On a desktop robot the turret turns in a thin ball bearing of 70 x 90 x 10 mm while a servo below drives it with up to 3.4 N m, and one piece has to join servo, inner ring and turret, centre the servo to the bearing and pass on 5 N m of tipping. Taking the underside of the inner ring as datum, the servo's 20 mm disc horn faces up 2 mm below it, with four M3 threads on a 14 mm circle at 45, 135, 225 and 315° and a central screw head 5.7 mm across, and the turret's flat plate lies on top at 10 mm, with M3 clearance holes at 31.5 mm radius at 60, 125, 240 and 300°. Screws under that plate have heads as far out as 28.1 mm from the axis, and the bearing sits over an 83 mm opening; 2,000 a year.

Centring is the main task, so horn recess and bearing spigot are turned on one piece of 6061 bar.

The spigot is 69.97 mm across. The 0.03 mm is room for retaining compound, because a press fit could distort so thin a ring. The hub stays bare, since such compound cures slowly on anodised aluminium. A 78 mm flange, 3 mm thick, carries the ring from below and passes the 83 mm opening with 2.5 mm all round.

The horn enters a 20.05 mm recess 1 mm deep. Four screws from above hold it through the 2 mm floor, each with 3.4 / (4 x 0.007) = 121 N at stall. A 6.5 mm hole clears the horn's central screw.

The inside is hollowed to 57 mm, which gives room for the heads under the turret's plate. The rim that remains is 6.5 mm thick and holds the four M3 threads, 9 mm deep.

The model, in FreeCAD:

```python
"""Turret hub. Bonded in the 6814's inner ring, which stands on z = 0; the base servo's horn centres in its underside."""

import math
import FreeCAD as App
import Part
from FreeCAD import Vector

THICK = 2
M3_FREE = 3.4
BOND = 0.03
LEAD_IN = 0.3
PITCH = {2: 0.4, 3: 0.5, 4: 0.7, 5: 0.8}
HORN_D = 20
HORN_CIRCLE = 14
SLEW = (70, 90, 10)  # 6814: bore, outside, width
DISC_R = 31.5
HUB_D, HUB_FLANGE, HUB_POCKET, HUB_TAP, HUB_PILOT, HUB_HOLE = 78, 3, 57, 9, HORN_D + 0.05, 6.5


def polar(r, *angles):
    return [(r * math.cos(math.radians(a)), r * math.sin(math.radians(a))) for a in angles]


HORN_HOLES = polar(HORN_CIRCLE / 2, 45, 135, 225, 315)
DISC_HOLES = polar(DISC_R, 60, 125, 240, 300)  # at 60 and 125 a screwdriver gets past the other parts on the turret


def turned(*profile):
    """A body of revolution about z from (radius, height) corners."""
    points = [Vector(r, 0, z) for r, z in profile]
    face = Part.Face(Part.makePolygon(points + points[:1]))
    return face.revolve(Vector(0, 0, 0), Vector(0, 0, 1), 360)


def tapped(d, at, depth):
    """The room of a blind tapped hole down from at, with the core drilled three pitches deeper."""
    r, core, end = d / 2, (d - PITCH[d]) / 2, depth + 3 * PITCH[d]
    room = turned((0, 0), (r, 0), (r, -depth), (core, -depth), (core, -end), (0, -end - 0.6 * core))
    return room.translated(at)


spigot, pilot, top = (SLEW[0] - BOND) / 2, HUB_PILOT / 2, SLEW[2]
hub = turned((HUB_HOLE / 2, 0), (HUB_POCKET / 2, 0), (HUB_POCKET / 2, top), (spigot - 0.5, top), (spigot, top - 0.5), (spigot, 0), (HUB_D / 2, 0), (HUB_D / 2, -HUB_FLANGE),
             (pilot + LEAD_IN, -HUB_FLANGE), (pilot, LEAD_IN - HUB_FLANGE), (pilot, -THICK), (HUB_HOLE / 2, -THICK))
hub = hub.cut([Part.makeCylinder(M3_FREE / 2, THICK, Vector(x, y, -THICK)) for x, y in HORN_HOLES])
hub = hub.cut([tapped(3, Vector(x, y, top), HUB_TAP) for x, y in DISC_HOLES])

result = hub
Part.show(result)
```
